Drink that creeps under a small roof plate on a delivery robot must not get past the kerb below it or down the side of a laser scanner. The plate's flat underside is 74 mm wide, ends in a half circle about the scanner's axis, and runs back to 162 mm behind that axis. The kerb's top lies 2 mm below it; the kerb is a U, 60 mm wide inside and 65 outside, round the same axis. The scanner's body is a 52 mm cylinder, which passes up through a 55 mm hole in the plate. Two pillars, 7 mm across flats, meet the plate on its middle line at 52 and 142 mm behind the axis. The kerb belongs to a shell that slides off forward for service, while the plate stays. We need 2,000 a year.

The seal has to fill a 2 mm gap without lifting the plate, so I use closed-cell foam 3 mm thick. It is squeezed by about a third. An adhesive face holds it to the plate, and it stays there when the shell slides off. A steel-rule die cuts the whole outline in one stroke.

The outside is 71 mm wide, 1.5 mm inside the plate's edge on each side, so the foam doesn't show. The two legs are 9.5 mm wide and lie from 26 to 35.5 mm off the middle line; the kerb, at 30 to 32.6, meets them well within their width.

The hole for the scanner is 51.4 mm, 0.6 less than the body, so the foam hugs it. Between the legs the middle is cut away, 52 mm wide, which lets both pillars bear on metal. A bridge of about 11 mm behind the scanner closes the ring.

The model, in CadQuery:

```python
"""Slot gasket. It is stuck under the slot cover, which is the roof plate, bears on the kerb and hugs the scanner.
The scanner's axis stands at x = 0, y = 152, and +y points forward; the upper face, at z = 3, is the one that is stuck"""

import cadquery as cq

sheet_t, sheet_r = 1.9, 1.9  # light sheet
slot_y = -14
lidar_y = 152
lidar_d = 52
slot_cover_w = 74
gasket_t = 3

start, end = slot_y + sheet_t + sheet_r, lidar_y - slot_cover_w / 2
r = (slot_cover_w - 3) / 2

slot = (
    cq.Workplane("XY", origin=(0, start, 0))
    .box(lidar_d, end - start, gasket_t, centered=(True, False, False))
    .edges("|Z and >Y")
    .fillet(8)
)

gasket = (
    cq.Workplane("XY")
    .moveTo(r, start)
    .lineTo(r, lidar_y)
    .threePointArc((0, lidar_y + r), (-r, lidar_y))
    .lineTo(-r, start)
    .close()
    .moveTo(0, lidar_y)
    .circle((lidar_d - 0.6) / 2)
    .extrude(gasket_t)
    .cut(slot)
)

result = gasket
```
